Two batteries stand side by side on a steel shelf in a slope mower. A clamp holds them down, but on a 50-degree bank they would slide sideways. One of these parts stands at each outer side of the pair and prevents that; 400 a year.

Each battery is 176 mm long and 120 high, and together they weigh 7.8 kg. With bumps, allow three times their weight, 230 N, against one stop. The part stands on the shelf's top, 0.5 mm from the battery's long side, and must not cut into the plastic case. Behind one of the two stops a current limiter stands on the shelf, 3.5 mm from the stop's outer face. The batteries are lifted in and out from above. The place is covered, but damp.

A low upright plate is enough, because the clamp already keeps the batteries from tipping. At 20 mm it catches the case near its foot and is out of the way when a battery is lifted out.

It is 120 mm long, so the push is spread over two thirds of the case, and its upper corners are rounded to 6 mm to spare the plastic. If all 230 N acted at the top edge, the foot would see 4.6 N m. With 4 mm of plate the section modulus is 320 mm³, so the stress is 14 MPa. Strength doesn't decide the thickness; 4 mm also takes a weld without distorting.

The plate is laser-cut from S355, welded to the shelf and powder coated with it. The weld runs along the outer foot only, because a bead on the inner side would foul the battery. Its legs are 3 mm, which clears the current limiter; over the full 120 mm, the 4.6 N m bend its 2.1 mm throat with about 52 MPa, which is little. It is the same piece on both sides.

The model, in CadQuery:

```python
"""Battery stop, drawn lying flat: y = 0 is its foot on the shelf, y points up, and z is its thickness."""

import cadquery as cq

BATTERY_STOP = (120, 20, 4)

long, high, t = BATTERY_STOP
result = (
    cq.Workplane("XY")
    .box(long, high, t, centered=(True, False, False))
    .edges("|Z and >Y")
    .fillet(6)
)
```
